A servo motor's front ball bearing fixes the shaft lengthwise. This part keeps the bearing's outer ring in its seat while the motor reverses.

- The ring is 90 mm outside and bare down to 77 mm; inside that are the seal and the turning inner ring.
- It is 23 mm wide (+0/-0.12) and lies in a 90 mm bore. At full width its face is 1.3 mm below the face of the surrounding aluminium boss.
- The boss is 112 mm across, with four M5 threads on a 100 mm circle.
- No axial play is allowed, at any ring width. The rotor's weight, 75 N, may pull either way.
- Live windings begin 59.8 mm from the axis; keep bare metal 3.5 mm away from them.
- The rotor turns 11.7 mm behind the boss face, and screw heads must clear it.
- Oil vapour is possible. 2,000 a year.

The ring's width varies by 0.12 mm, so a plate that simply lies on the boss can't promise contact. I give it a spigot 1.5 mm high, against a ring 1.3 mm down. It presses by 0.2 mm on a full ring and still by 0.08 on the narrowest, before the plate meets the boss. That is at exact sizes: at the usual ±0.1 a spigot of 1.4 mm would stop 0.02 short of the narrowest ring, which lies 1.42 down. So the drawings must hold the spigot to 1.5 ±0.03 mm, zinc included, and the bearing's seat to 24.3 ±0.03 below the boss face; at worst it then still presses by 0.02.

The spigot is 89.8 mm across, to enter the 90 mm bore freely. The bore of 80 mm keeps the plate on the outer ring and off the seal. The outside is 110 mm, which leaves 4.8 mm to the windings. The plate is 5 mm thick, with four 5.5 mm holes, and M5 cap heads on it end about 10 mm behind the boss, clear of the rotor.

It is all round work, so I turn it from S235 tube, then drill and zinc plate it.

The model, in CadQuery:

```python
"""Bearing retainer.

Z = 0 is the face under the screw heads, and Z rises towards the bearing: the plate's boss side is at Z = 5, the spigot's end at Z = 6.5.
"""

import cadquery as cq

LEAD_IN = 0.5
CLEAR = {3: 3.4, 4: 4.5, 5: 5.5, 6: 6.6, 8: 9}
FRONT_BEARING = (40, 90, 23)
FRONT_SHOULDER_D = 80
RETAINER_D = 110
RETAINER_T = 5
RETAINER_PCD = 100
RETAINER_SPIGOT_H = 1.5

RETAINER_SPIGOT_D = FRONT_BEARING[1] - 0.2

retainer = (
    cq.Workplane("XY")
    .circle(RETAINER_D / 2)
    .extrude(RETAINER_T)
    .edges("%CIRCLE")
    .chamfer(LEAD_IN)
    .faces(">Z")
    .workplane(origin=(0, 0, 0))
    .circle(RETAINER_SPIGOT_D / 2)
    .extrude(RETAINER_SPIGOT_H)
    .faces(">Z")
    .edges()
    .chamfer(0.3)
    .faces(">Z")
    .workplane(origin=(0, 0, 0))
    .hole(FRONT_SHOULDER_D)
    .edges(cq.selectors.RadiusNthSelector(0))
    .chamfer(LEAD_IN)
    .faces("<Z")
    .workplane(origin=(0, 0, 0))
    .polarArray(RETAINER_PCD / 2, 0, 360, 4)
    .hole(CLEAR[5])
)

result = retainer
```
